Each wheel of our garden wagon runs on a fixed stub that sticks out of the axle's leg, a 25 mm square tube with a 2 mm wall and a 16 mm cross hole. 120,000 a year.

Measured outward from the leg's outer face: the wheel turns on two ball bearings of 16 mm bore and is 62 mm long over their inner rings, the first of which runs up against the leg. Then comes a 3 mm washer, and a 3.2 mm split pin keeps it all on. We want 0.5 to 2 mm of end play. The tyre's middle plane is 51 mm out.

Worst load is 1,200 N at the tyre, when a full wagon hits a paving edge. Users must be able to pull a wheel off by hand to mend a puncture.

The 1,200 N acts 51 mm from the leg, so the stub sees 61 N·m at the leg's face. Bright bar of 15.875 mm (5/8 in) has 393 mm³ of section modulus: about 155 MPa, comfortable for S355. It is also 0.125 mm under the bearings' bore as it comes, so the wheel slides off by hand and the diameter needs no machining. That holds for bare bar only: the axle is powder coated after welding, and a coat of 0.06 to 0.08 mm a side would add 0.12 to 0.16 mm and fill the gap. So mask the stub from the leg's face outward for coating, and grease it against rust before the wheel goes on.

The stub is 101.6 mm long. It passes through both walls of the leg and stands 2 mm out at the back, where the weld goes; a seam on the front would foul the bearing.

The 3.2 mm pin hole is 67.6 mm from the leg, so its near edge is at 66 mm: 62 of wheel, 3 of washer and 1 of play. Another 7 mm of bar lies beyond the hole's centre. A 1 mm chamfer on the outer end leads the bearings on.

The part in OpenSCAD (millimetres):

```openscad
// Stub axle. The outer end is at z = 0.

$fn = 96;

HUB_L = 57;
HUB_OUT = 9;
FLANGE_T = 1.5;
RING_PROUD = 1;
STUB_D = 15.875;
STUB_CHAMFER = 1;
STUB_BACK = 2;
STUB_TIP = 7;
END_PLAY = 1;
COTTER_HOLE = 3.2;  // split pin ISO 1234, 3.2
WASHER_Z = HUB_OUT + FLANGE_T + RING_PROUD + END_PLAY / 2;
LEG_Z = HUB_OUT - HUB_L - FLANGE_T - RING_PROUD - END_PLAY / 2;
COTTER_Z = WASHER_Z + 3 + COTTER_HOLE / 2;
TUBE = 25;
STUB_L = COTTER_Z + STUB_TIP - LEG_Z + TUBE + STUB_BACK;

module cotter_hole() {
    translate([0, 0, -STUB_TIP])
        rotate([0, 90, 0])
            cylinder(d = COTTER_HOLE, h = 2 * STUB_D, center = true);
}

module stub() {
    difference() {
        rotate_extrude()
            polygon([
                [0, -STUB_L],
                [STUB_D / 2, -STUB_L],
                [STUB_D / 2, -STUB_CHAMFER],
                [STUB_D / 2 - STUB_CHAMFER, 0],
                [0, 0]
            ]);
        cotter_hole();
    }
}

stub();
```
